This part joins a robot's trailing squeegee to the fork that tows it. Datum: the robot's drive axle centre, x forward, y left, mm.

- The squeegee's body has a flat top with M6 threads at (−206,±125). Between them a suction stub rises at (−215,0), 44 across at its foot.
- The fork's base stands on this part, ahead of the squeegee. It is 112 wide and takes M8 bolts at (−127,0) and (−98,0).
- A lifting rope's M6 eye bolt stands at (−166,0).
- Caster brackets on the squeegee begin at y ±170.
- Worst load: 250 N rearward on the squeegee's end, at (−152,331).
- Dirty water and detergent. One per robot, 300 a year.

The fork's base and the squeegee's top can share one plane, so this is a flat plate, laser-cut from 4 mm S235 and powder-coated. Bends would add nothing.

The suction stub stands between the squeegee's screws, so the plate is a wide fork that straddles it. Its rear edge is at x −186 in the middle, 7 mm ahead of the stub's foot. On each side an arm runs back to the squeegee's screw. The arms end at y ±146, 24 mm short of the caster brackets. Toward the front the plate narrows to 120 mm, 4 mm more than the fork's base at each side.

A knock on the squeegee's end twists the joint by 250 × 0.331 = 83 N m. The fork's bolts are 29 mm apart, so each takes 2.9 kN. On 4 mm of steel that is 2,850 / (8 × 4) = 89 MPa of bearing pressure, which S235 stands well. Corners have an 8 mm radius, so that the coating holds.

CAD program (CadQuery, mm):

```python
"""Carrier."""

import cadquery as cq

RIGHT, LEFT = -1, 1
SIDES = (RIGHT, LEFT)
BRACKET_T = 4
FORK_HALF = 52
CARRIER_BOLT, ROPE_X, CHEEK_BOLTS = (-206, 125), -166, (-127, -98)


def both(x, y):
    return [(x, s * y) for s in SIDES]


half = [(-186, 50), (-220, 82), (-216, 146), (-172, 146), (-78, FORK_HALF + 8)]

result = (
    cq.Workplane("XY")
    .polyline(half + [(x, -y) for x, y in half[::-1]])
    .close()
    .extrude(BRACKET_T)
    .edges("|Z")
    .fillet(8)
    .faces(">Z")
    .workplane(origin=(0, 0, 0))
    .pushPoints(both(*CARRIER_BOLT) + [(ROPE_X, 0)])
    .hole(6.6)
    .pushPoints([(x, 0) for x in CHEEK_BOLTS])
    .hole(9)
)
```
